Four upright posts carry the upper body of an indoor delivery robot, and many things fasten to them.

Datum: the post's foot.
- Floor plate (3 mm) below and top plate (2 mm) at 632 mm, each with one 5.5 mm hole on the post's axis.
- Inner side: a door rail 320 long from 292 mm up, with M3 screws.
- Side toward the robot's middle: a shelf, M4 at 334 mm.
- Outer side: front panel, M4 at 289 and 582 mm. Rear side: cable clips at any height.
- Front side: must guide a plastic shoe at the door's foot from 40 to 325 mm, and keep it from pulling away.
- Load: 88 N pushed sideways at the top, shared by four.
- Room: 25 mm square. 4,000 a year, visible when covers are off.

Fixings are wanted on several sides, at heights that don't match, and one side must guide a shoe. A slotted profile does all this without any cross drilling. The post is therefore standard 20 × 20 aluminium profile with a 6.2 mm slot in each face, sawn to 632 mm and anodised.

Nuts slide in the slots to any height. In the front slot the shoe hooks behind one of the lips, which are 1.8 mm thick with an 11 mm wide space behind them, so it can't pull away.

The only machining is an M5 thread, 18 mm deep, in the central 4.2 mm bore at each end.

A push of 88 N puts 22 N on each post. Even as a lone cantilever it would bend with 22 × 0.632 = 14 N m. With a section modulus of roughly 750 mm³ that makes about 19 MPa, far below what the alloy bears. Fixings set the section, not strength.

The model, in CadQuery:

```python
"""Post."""

import cadquery as cq

FLOOR_Z, FLOOR_T = 260, 3
FLOOR_TOP = FLOOR_Z + FLOOR_T
POST = 20
POST_BORE = 4.2
SLOT_W, SLOT_LIP, SLOT_INNER, SLOT_DEPTH = 6.2, 1.8, 11, 6.1
ROOF_Z = 895


def post_section(length):
    """20 x 20 profile with four 6 mm slots."""
    half, neck, wide = POST / 2, SLOT_W / 2, SLOT_INNER / 2
    side = [(neck, half + 1), (neck, half - SLOT_LIP), (wide, half - SLOT_LIP), (wide, half - 3.3), (2.7, half - SLOT_DEPTH)]
    slot = cq.Workplane("XY").polyline([(-x, y) for x, y in side] + side[::-1]).close().extrude(length)
    body = (
        cq.Workplane("XY")
        .rect(POST, POST)
        .circle(POST_BORE / 2)
        .extrude(length)
        .edges("|Z and (not %CIRCLE)")
        .edges(cq.selectors.BoxSelector((-half - 1, -half - 1, 0), (-half + 1, half + 1, length))
               + cq.selectors.BoxSelector((half - 1, -half - 1, 0), (half + 1, half + 1, length)))
        .fillet(1.5)
    )
    for angle in (0, 90, 180, 270):
        body = body.cut(slot.rotate((0, 0, 0), (0, 0, 1), angle))
    return body


POST_H, POST_THREAD = ROOF_Z - FLOOR_TOP, 18

thread = cq.Workplane("XY").circle(5 / 2).extrude(POST_THREAD)

result = (
    post_section(POST_H)
    .cut(thread)
    .cut(thread.translate((0, 0, POST_H - POST_THREAD)))
)
```
